- Fixed pivot for two levers that erect the lens of a folding camera. Both swing on it whenever the camera is opened or shut.
- Distances are from the camera's middle plane.
- Body wall, cast aluminium: inner face at 34.4 mm, outer face at 40 mm. A 2.2 mm hole goes through, widening to 3.2 mm over the last 0.5 mm outside.
- Levers, 1 mm steel with 3.1 mm holes: one from 32 to 33 mm, the other from 33.2 to 34.2 mm.
- A leather bellows reaches out to 29 mm.
- Outside, leather is glued over the place, so nothing may stand out.
- Load: 33 N across the pivot, on the inner lever, when a hand presses on the open front.
- Needed: 20,000 a year, two per camera.

Two levers must stay free after the joint is closed, so the rivet has a shoulder that takes the setting force. It is 3 mm across and 2.5 mm long. The levers and their gaps fill 2.4 mm, which leaves 0.1 mm of play.

The 2.2 mm shank passes through 5.6 mm of wall, and its tail is spread flush into the widened mouth, under the leather. The head is 5 mm across, to cover the 3.1 mm holes, and a low 0.8 mm dome, which ends 2.1 mm short of the bellows.

The weakest section is the shank at the wall's inner face. The inner lever pulls 1.9 mm away from it: 33 x 1.9 / 1.045 = 60 MPa. Cold-heading steel C10C bears that easily and is still soft enough to rivet. At 20,000 a year it is headed from wire and nickel plated.

CAD program (FreeCAD, mm):

```python
"""Anchor rivet, drawn as set, with its tail already spread.

Z = 0 is the wall's inner face, 34.4 mm from the camera's middle plane, and +Z points towards that plane.
"""

import math

import FreeCAD as App
import Part
from FreeCAD import Vector

HALF_WIDTH = 40
SINK = 0.5
LINK_Y = 32
BRACE_Y = 34.4

head_d = 5
head_h = 0.8
shoulder_d = 3
shoulder = BRACE_Y - LINK_Y + 0.1
shank_d = 2.2
grip = HALF_WIDTH - BRACE_Y

r, top = shank_d / 2, shoulder + head_h

# Rounding between the sloped rim and the flat top of the head
crown_r = 0.3 * head_d
round_r = 0.4 * head_d
slope = math.atan2(0.65 * head_h, head_d / 2 - crown_r)
setback = round_r * math.tan(slope / 2)

arc_start = Vector(crown_r + setback * math.cos(slope), 0, top - setback * math.sin(slope))
arc_mid = Vector(
    crown_r - setback + round_r * math.sin(slope / 2),
    0,
    top - round_r + round_r * math.cos(slope / 2),
)
arc_end = Vector(crown_r - setback, 0, top)

side = Part.makePolygon([
    Vector(0, 0, -grip),
    Vector(r + SINK, 0, -grip),
    Vector(r, 0, SINK - grip),
    Vector(r, 0, 0),
    Vector(shoulder_d / 2, 0, 0),
    Vector(shoulder_d / 2, 0, shoulder),
    Vector(head_d / 2, 0, shoulder),
    Vector(head_d / 2, 0, shoulder + 0.35 * head_h),
    arc_start,
])
crown = Part.Arc(arc_start, arc_mid, arc_end).toShape()
closing = Part.makePolygon([arc_end, Vector(0, 0, top), Vector(0, 0, -grip)])

profile = Part.Face(Part.Wire(side.Edges + [crown] + closing.Edges))
result = profile.revolve(Vector(0, 0, 0), Vector(0, 0, 1), 360)

Part.show(result)
```
